A drone is carried by a handle made of two upright 2.5 mm plates, 18 mm apart, and this part fills the grip between them. With x aft and z up from the floor, the plates' top edge runs through (-58, 303), (71, 303) and (184, 243). Their lower edge runs from (-58, 291) to (55, 287), and behind the front leg from (70, 281) to (180, 216). M3 screws enter from both sides at (14, 296), (168, 243), (-24, 296.5) and (57, 295.5); the last two also hold fittings for bracing rods. The load is 4.5 kg in a gloved hand, with knocks. Make 60 a year, as light as is sensible.

The plates carry the 44 N. The core keeps them 18 mm apart, stops them buckling and gives the hand a solid edge.

I follow the plates' top edge exactly and keep the lower edge within theirs, so the core is 12 to 17 mm high. A solid block would be mostly dead weight, so I cut slots right through between the screws. Three are 22 x 7 mm in the level part, and one is 96 x 9 mm along the sloping part. They leave rims of roughly 2 to 4 mm.

Each screw position is a 4 mm hole through the full width, with a 5 mm long M3 insert melted in from each side. The two plates can then be fitted and removed separately. The corners are rounded by 3 mm.

Sintered PA12 suits sixty a year. It is warm to hold, needs no tooling, and the slots save powder as well as mass.

The part in OpenSCAD (millimetres):

```openscad
// Handle core.

$fn = 96;

M3_INSERT_D = 4;
HANDLE_GAP = 18;
HANDLE_TOP = 303;
HANDLE_BACK = [[-58, 291], [-58, HANDLE_TOP], [71, HANDLE_TOP], [184, 243]];
HANDLE_SCREWS = [[14, 296], [168, 243]];
FRONT_HUB_SCREW = [-24, 296.5];
REAR_HUB_SCREW = [57, 295.5];
CORNER_R = 3;

module slot(length, width) {
    hull()
        for (side = [-1, 1])
            translate([side * (length - width) / 2, 0])
                circle(d = width);
}

// rounds outer and inner corners alike
module rounded(r) {
    offset(r = r) offset(delta = -r)
        offset(r = -r) offset(delta = r)
            children();
}

module handle_side() {
    difference() {
        rounded(CORNER_R)
            polygon(concat(HANDLE_BACK, [[175, 229], [68, 288]]));
        for (p = [[-44, 296.5], [-6.5, 296.5], [35.5, 296]])  // lightening slots
            translate(p)
                slot(22, 7);
        translate([115, 271])
            rotate(-28.5)
                slot(96, 9);
        for (p = concat(HANDLE_SCREWS, [FRONT_HUB_SCREW, REAR_HUB_SCREW]))
            translate(p)
                circle(d = M3_INSERT_D);
    }
}

module handle_core() {
    rotate([90, 0, 0])
        linear_extrude(height = HANDLE_GAP, center = true)
            handle_side();
}

handle_core();
```
